This lever is the moving contact of a circuit breaker pole: 4 A continuous, 6 kA on a fault. Positions are (x, y) in mm from a fixed stud of 2 diameter, with the contacts closed.

- Drive pin: 1.2 diameter, at (−4.6, 9.5); moves to (0, 10.6) to open
- Contact spring: 4.4 outside, 3.3 inside; pushes toward +x at (−2.1, 4.8) with 12 N
- Fixed contact: flat face at x = 6.5, y −19 to −15
- Contact force at least 2 N, kept up while the contacts wear by 1 mm
- The stud guides the lever when open, but must not take the spring's force when closed
- Open: gap at least 5.5; a post of 2 diameter at (−4.7, −15) stops the lever from behind
- Flexible braid, 0.5 mm², joined near (1.6, −9.3)
- A trip paddle, at (4.35, −8.2), knocks it open
- Space across the pole: 1.9
- 2,000,000 a year

To press on the contact and not on the stud, the closed lever must turn about its drive pin. Its hole for the stud is therefore oblong, 2.1 x 3.45 mm, square to the line from stud to pin. Closed, the lever has 0.7 mm of room at the stud. At the contact that is 0.7 × 26.5 / 10.6 = 1.75 mm, enough for wear and play.

The spring then gives 12 × 4.7 / 26.5 = 2.1 N at the contact. A small nib inside the spring's end keeps it in place.

Copper 1.5 mm thick fits the space. The shank is 3.2 mm wide, so 4 A is 0.8 A/mm². The neck beside the spring's seat is weakest, 1.8 mm wide: (12 − 2.1) × 1.7 / (1.5 × 1.8² / 6) = 21 MPa, little even for soft copper.

The contact nose is rounded at R3, so it still meets the flat face properly as wear tilts the lever. The lever is flat, so it is simply pierced and blanked, then silver plated against oxide.

The model, in FreeCAD:

```python
"""Contact lever, with the contacts closed.

The stud, from which the brief measures, lies at (-10, 43.5) here; x and y run the same way.
"""

import FreeCAD as App
import Part
from FreeCAD import Vector
from math import atan2, cos, degrees, radians, sin, sqrt, tan


def polar(length, angle):
    return Vector(length * cos(radians(angle)), length * sin(radians(angle)), 0)


def bearing(way):
    return degrees(atan2(way.y, way.x)) % 360


PIN_PLAY = 0.1
AXLE = Vector(0, 63.3, 0)
PIN_D = 2
CRANK_R = 7.2
CRANK_ANGLE = 202
LINK_L = 5
LINK_ANGLE = 222
COUPLER_L = 6
KNEE_SET = 3
STUD = Vector(-10, 43.5, 0)
CRANK = AXLE + polar(CRANK_R, CRANK_ANGLE)
KNEE = CRANK + polar(LINK_L, LINK_ANGLE)
EYE = KNEE + polar(COUPLER_L, LINK_ANGLE + KNEE_SET)
COUPLER_D = 1.2
CONTACT = Vector(-3.5, 26.5, 0)
CONTACT_R = 3
LEVER_T, LIFT_OFF = 1.5, 0.7  # the lever stands LIFT_OFF clear of the stud when ON: 1.7 at the contact, of which play takes 0.6
SEAT = Vector(-12.1, 48.3, 0)
LEVER_NOSE = CONTACT.x + CONTACT_R * (sqrt(2) - 1)
SHANK = (-10, -6.8)
NAPE = [Vector(SHANK[0], 30, 0), Vector(-7.2, 26.3, 0)]
LEVER = [(SEAT.x, SEAT.y + 2.5, 0.3), (-17, SEAT.y + 2.5, 2), (-17, 55.3, 2), (-13.8, 55.3, 2), (SHANK[1], 47.3, 4),
         (SHANK[1], CONTACT.y - SHANK[1] + LEVER_NOSE, 2), (LEVER_NOSE, CONTACT.y, CONTACT_R), (LEVER_NOSE - 4.4, CONTACT.y - 4.4, 0.8),
         (-8.4, 23.6, 0.8), (NAPE[1].x, NAPE[1].y, 1.5), (NAPE[0].x, NAPE[0].y, 2), (SHANK[0], 38.5, 2), (-13.4, 41.8, 2), (-13.4, 44.7, 1),
         (SEAT.x, SEAT.y - 2.5, 0.3), (SEAT.x, SEAT.y - 1.2, 0.3), (-14, SEAT.y - 1.1, 0.8), (-14, SEAT.y + 0.9, 0.8),
         (SEAT.x, SEAT.y + 1.2, 0.3)]
OBLONG = [STUD + polar(along, bearing(STUD - EYE) + 90) for along in (PIN_PLAY / 2 - LIFT_OFF, LIFT_OFF)]


def outline(points):
    """A face from corners (u, v, radius)."""
    corners = [Vector(u, v, 0) for u, v, radius in points]
    arcs = []
    for i, corner in enumerate(corners):
        radius = points[i][2]
        back = (corners[i - 1] - corner).normalize()
        ahead = (corners[(i + 1) % len(corners)] - corner).normalize()
        half = back.getAngle(ahead) / 2
        reach = radius / tan(half)
        middle = corner + (back + ahead).normalize() * (radius / sin(half) - radius)
        arcs.append((corner + back * reach, middle, corner + ahead * reach))
    edges = []
    for i, arc in enumerate(arcs):
        edges.append(Part.LineSegment(arcs[i - 1][2], arc[0]).toShape())
        edges.append(Part.Arc(*arc).toShape())
    return Part.Face(Part.Wire(edges))


def slot(a, b, d):
    """A face of width d, with its round ends centred on a and b."""
    tip = polar(d / 2, bearing(b - a))
    side = polar(d / 2, bearing(b - a) + 90)
    return Part.Face(Part.Wire([
        Part.Arc(b - side, b + tip, b + side).toShape(),
        Part.LineSegment(b + side, a + side).toShape(),
        Part.Arc(a + side, a - tip, a - side).toShape(),
        Part.LineSegment(a - side, b - side).toShape(),
    ]))


thickness = Vector(0, 0, LEVER_T)
lever = outline(LEVER).extrude(thickness)
lever = lever.cut(slot(OBLONG[0], OBLONG[1], PIN_D + PIN_PLAY).extrude(thickness))
lever = lever.cut(Part.makeCylinder((COUPLER_D + PIN_PLAY) / 2, LEVER_T, EYE))

result = lever.translated(Vector(0, 0, -LEVER_T / 2))
Part.show(result)
```
